- Job: a horizontal rail between two legs of a loading table. Each machine has six, at the fronts and rears of two tables.
- The legs' facing sides are 510 mm apart. An M8 bolt comes through each leg on the rail's axis and reaches 21 mm into it.
- A 40 mm square brace, with an M8 thread in its end, butts on the rail's side at mid-length, 255 mm from either leg. It comes from behind on front rails and from in front on rear ones.
- Table sheets, brackets and cover strips attach along the other sides. One rear rail also has a corner bracket on either side of the brace, each with a nut in the rail's slot 40 mm from mid-length.
- Worst load: 500 N down at the middle, from a person leaning on the table.
- 240 needed a year.

Front and rear rails differ only in the side that the brace comes from, so I make one symmetrical piece. It is sawn to 510 mm from anodised 40 x 40 mm T-slot profile, 6063-T6, and tapped M8 x 28 deep in both ends.

At 255 mm a 9 mm hole crosses it for the brace's bolt. A 15 mm opening through the slot's lips on both sides lets the bolt's head in from whichever side is free, down to the slot's floor.

The hole runs horizontally through the middle of the height, where a downward load stresses the rail least. With 500 N at mid-length the moment is 64 N m, which gives about 11 MPa and a sag of 0.2 mm. The open slots take all the other fittings without drilling.

The model, in CadQuery:

```python
"""Station rail, stood on end: z runs along it from one leg, y is up in the table, and the brace's bolt runs along x."""

import cadquery as cq

PITCH = {8: 1.25}
TAP_DRILL = {8: 6.8}
CLEAR = {8: 9.0}

PROFILE, HALF = 40, 20
SLOT_MOUTH, SLOT_LIP, SLOT_WIDTH, SLOT_WALL, SLOT_DEPTH, SLOT_FLOOR = 8.2, 4.3, 20, 8.3, 11, 14.6
CORNER_R, CORNER_BORE, CORNER_BORE_AT = 3, 6, 15
CORE_THREAD, BOLT_ACCESS = 28, 15  # through bolts seat on the slot's floor
SPAN = 510  # between the legs of either station


def cross_bolt(z):
    """Hole for an M8 through bolt across a profile, opened from both sides for the head."""
    depth = SLOT_LIP + 0.7
    mouth = cq.Workplane("YZ", origin=(HALF - depth, 0, z)).circle(BOLT_ACCESS / 2).extrude(depth)
    bolt = cq.Workplane("YZ", origin=(0, 0, z)).circle(CLEAR[8] / 2).extrude(HALF, both=True)
    return bolt.union(mouth).union(mouth.mirror("YZ"))


def profile(length):
    slot = [(SLOT_MOUTH, 0), (SLOT_MOUTH, SLOT_LIP), (SLOT_WIDTH, SLOT_LIP), (SLOT_WIDTH, SLOT_WALL), (SLOT_FLOOR, SLOT_DEPTH)]
    slot = [(HALF - depth, w / 2) for w, depth in slot] + [(HALF - depth, -w / 2) for w, depth in reversed(slot)]
    slot = cq.Workplane("XY").polyline(slot).close().extrude(length)

    body = cq.Workplane("XY").rect(PROFILE, PROFILE).extrude(length).edges("|Z").fillet(CORNER_R)
    body = body.faces(">Z").workplane().hole(TAP_DRILL[8])
    body = body.faces(">Z").workplane().rarray(2 * CORNER_BORE_AT, 2 * CORNER_BORE_AT, 2, 2).hole(CORNER_BORE)
    for angle in (0, 90, 180, 270):
        body = body.cut(slot.rotate((0, 0, 0), (0, 0, 1), angle))
    return body


# threads are plain, at their major diameter
result = (
    profile(SPAN)
    .cut(cross_bolt(SPAN / 2))
    .faces("<Z").workplane(origin=(0, 0, 0)).hole(8, CORE_THREAD)
    .faces(">Z").workplane(origin=(0, 0, 0)).hole(8, CORE_THREAD)
)
```
